- Holds a flat gearmotor that turns a cross shaft, by which a sliding bed is driven. The shaft has its own bearings elsewhere, so this piece takes only the motor's torque and weight.
- Datum: the shaft's axis.
- Two cross members of steel tube with 2 mm walls, 30 mm high and centred on the axis' height, have facing sides 150 mm ahead and 70 mm behind.
- Gearmotor: flat face with four M8 threads, 95 mm ahead and 36 mm behind, each 36 mm above and below. Its output sleeve is 35 mm across and turns.
- Peak torque 125 N·m; weight 6 kg.
- Room: 52 mm above the axis, where the bed slides, and 60 mm below.
- Under the bed, splashed with mud. 20 a year.

The motor fits between two cross members, so one flat plate from member to member can carry it. It is laser-cut from 8 mm S235 and welded in at both ends.

Each end is 22 mm high, which leaves 4 mm of the member above and below for the weld. Between them the plate widens to 92 mm, enough to put 10 mm of metal beyond the screws' centres and still stay 6 mm under the bed. Four 9 mm holes take the M8 screws, and a 36 mm hole clears the turning sleeve.

The torque leaves as a couple over 220 mm, about 570 N at each end. If one end also took half the torque in bending, 62 N·m on 22 × 8 mm would give 97 MPa, which S235 bears easily. The members' 2 mm walls allow only a small weld: a fillet with 2 mm legs, run all round each end, would see about 130 MPa from the same 62 N·m, which it also bears.

CAD program (FreeCAD, mm):

```python
"""Motor hanger. x runs along the shaft from the middle of the plate, y to the rear, z up; the shaft's axis is at y = 1800, z = 440."""

import FreeCAD as App
import Part
from FreeCAD import Vector

CLEAR = {3: 3.4, 4: 4.5, 5: 5.5, 6: 6.6, 8: 9, 10: 11, 12: 13.5, 16: 17.5, 20: 22}  # clearance holes


def grid(us, vs):
    return [(u, v) for u in us for v in vs]


def about(middle, half):
    return middle - half, middle + half


MEMBER_Y, MEMBER = (655, 1130, 1625, 1895), (50, 30)
SHAFT = (1800, 440)
HANGER_T = 8
GEARBOX_SCREWS = grid((SHAFT[0] - 95, SHAFT[0] + 36), about(SHAFT[1], 36))


def prism(corners, span):
    """A prism along x through corners (y, z)."""
    points = [Vector(span[0], y, z) for y, z in corners]
    face = Part.Face(Part.makePolygon(points + points[:1]))
    return face.extrude(Vector(span[1] - span[0], 0, 0))


def holes(shape, diameter, spots, span):
    """The shape with holes along x at spots (y, z)."""
    return shape.cut([Part.makeCylinder(diameter / 2, span[1] - span[0], Vector(span[0], y, z), Vector(1, 0, 0))
                      for y, z in spots])


def hanger(half):
    front, rear = MEMBER_Y[2] + MEMBER[0] / 2, MEMBER_Y[3] - MEMBER[0] / 2
    ends = about(SHAFT[1], 11)
    plate = prism([(front, ends[0]), (front + 35, SHAFT[1] - half), (rear - 20, SHAFT[1] - half), (rear, ends[0]),
                   (rear, ends[1]), (rear - 20, SHAFT[1] + half), (front + 35, SHAFT[1] + half), (front, ends[1])],
                  about(0, HANGER_T / 2))
    # the four corners at the top and bottom, through the thickness
    corners = [e for e in plate.Edges
               if abs(e.CenterOfMass.x) < 1e-3 and abs(abs(e.CenterOfMass.z - SHAFT[1]) - half) < 1e-3]
    plate = plate.makeFillet(10, corners)
    return holes(plate, 36, [SHAFT], about(0, HANGER_T))


plate = hanger(46)
plate = holes(plate, CLEAR[8], GEARBOX_SCREWS, about(0, HANGER_T))

result = plate
Part.show(result)
```
